Two mirrored cranks, geared together, open and close a diamond linkage that pushes a rover's tool forward. Each sits on an upright 12 mm shaft with a 4 mm wide key, whose top stands 7.5 mm from the shaft's centre and which reaches 8 mm into the crank. At 165 mm from the shaft, a 1/4 in shoulder screw passes down through the crank into the next link; its 9.5 mm long shoulder also passes a 3.2 mm spacer between the two. A gear lies directly under the crank's hub, and a bearing flange 9 mm above that gear limits the height. Each crank carries 7.5 N m steadily and 11 N m for a short time, swinging through about 32°; guides elsewhere take all upright loads. The crank must not slide along its shaft. Two are needed, for outdoor use in dust.

With torque the only load, a flat arm with a keyed hub is enough. Both cranks can be the same part, turned to suit, and are milled from 6061-T6; the keyway is broached, since a milling cutter would leave its corners round.

The hub is 8.8 mm high and leaves 0.2 mm under the bearing flange. It is 26 mm across, so 5 mm of metal remains over the 7.8 mm high keyway. At 11 N m the key's straight 6 mm bears with 11 N m / 6 mm / (6 × 1.5 mm) = 204 MPa, against a yield near 275 MPa. A 10-32 set screw through the side of the hub keeps the crank in place on its shaft.

The arm is 6 mm thick and tapers from the hub to an 18 mm round end with a plain 6.4 mm hole, since the pivot's thread lies in the next link. Bending at the hub is only about 18 MPa, so a thinner arm would also carry the load, but it would be loose on its pivot: of the 9.5 mm shoulder, the 3.2 mm spacer and 6 mm of arm leave just 0.3 mm of play.

CAD program (build123d, mm):

```python
"""Reach crank."""

from collections import namedtuple
from math import radians, sin, tan
from build123d import *

Thread = namedtuple("Thread", "name label d pitch core clear head_d head_h key bore")
MEDIUM = Thread("Medium", "10-32", 4.83, 0.794, 4.05, 5.3, 7.9, 4.83, 3.97, 8.5)
PIVOT_HOLE = 6.4
KEY_W = 4
KEY_TOP = 7.8
SHAFT_D = 12
LINK_L = 165
LINK_W = 18
LINK_T = 6
CRANK_H = 8.8
CRANK_HUB_D = 26
Y = Vector(0, 1, 0)
Z = Vector(0, 0, 1)
CUT = Mode.SUBTRACT


def toward(at, axis):
    """The place at a point whose z runs along an axis."""
    return Plane(origin=at, z_dir=axis).location


def rod(d, at, along, length, mode=Mode.ADD):
    with Locations(toward(at, along)):
        Cylinder(d / 2, length, align=(Align.CENTER, Align.CENTER, Align.MIN), mode=mode)


def hole(d, at, along, depth):
    rod(d, at, along, depth, CUT)


def outline(corners):
    """A sketch through corners (x, y) or (x, y, radius)."""
    points, arcs = [Vector(*c[:2]) for c in corners], []
    for k, corner in enumerate(corners):
        p = points[k]
        if len(corner) > 2 and corner[2]:
            a, b = (points[k - 1] - p).normalized(), (points[(k + 1) % len(points)] - p).normalized()
            half = radians(a.get_angle(b)) / 2
            run = corner[2] / tan(half)
            arcs.append((p + a * run, p + (a + b).normalized() * (corner[2] / sin(half) - corner[2]), p + b * run))
        else:
            arcs.append((p,))
    with BuildSketch() as sketch:
        with BuildLine():
            for arc, following in zip(arcs, arcs[1:] + arcs[:1]):
                if len(arc) == 3:
                    ThreePointArc(*arc)
                if (arc[-1] - following[0]).length > 1e-5:
                    Line(arc[-1], following[0])
        make_face()
    return sketch.sketch


def pad(plane, sketch, thickness, mode=Mode.ADD):
    """Extrudes a sketch, or a list of corners, from a plane."""
    extrude(plane * (outline(sketch) if isinstance(sketch, list) else sketch), thickness, dir=plane.z_dir, mode=mode)


def rounded(length, width, radius, at=(0, 0)):
    return [(at[0] + i * length / 2, at[1] + j * width / 2, radius) for i, j in ((-1, -1), (1, -1), (1, 1), (-1, 1))]


def teardrop(r0, r1, length):
    """Two circles, the second at (length, 0), and their tangents."""
    s = (r0 - r1) / length
    c = (1 - s * s) ** 0.5
    with BuildSketch() as sketch:
        with BuildLine():
            ThreePointArc((r0 * s, r0 * c), (-r0, 0), (r0 * s, -r0 * c))
            Line((r0 * s, -r0 * c), (length + r1 * s, -r1 * c))
            ThreePointArc((length + r1 * s, -r1 * c), (length + r1, 0), (length + r1 * s, r1 * c))
            Line((length + r1 * s, r1 * c), (r0 * s, r0 * c))
        make_face()
    return sketch.sketch


def keyed_bore(length, angle=0):
    hole(SHAFT_D, (0, 0, 0), Z, length)
    pad(Plane.XY.rotated((0, 0, angle)), rounded(KEY_TOP, KEY_W, 0, (KEY_TOP / 2, 0)), length, CUT)


with BuildPart() as crank:
    pad(Plane.XY, teardrop(CRANK_HUB_D / 2, LINK_W / 2, LINK_L), LINK_T)
    rod(CRANK_HUB_D, (0, 0, LINK_T), Z, CRANK_H - LINK_T)
    keyed_bore(CRANK_H)
    hole(MEDIUM.d, (0, 0, CRANK_H / 2), -Y, CRANK_HUB_D)
    hole(PIVOT_HOLE, (LINK_L, 0, 0), Z, LINK_T)

result = crank.part
```
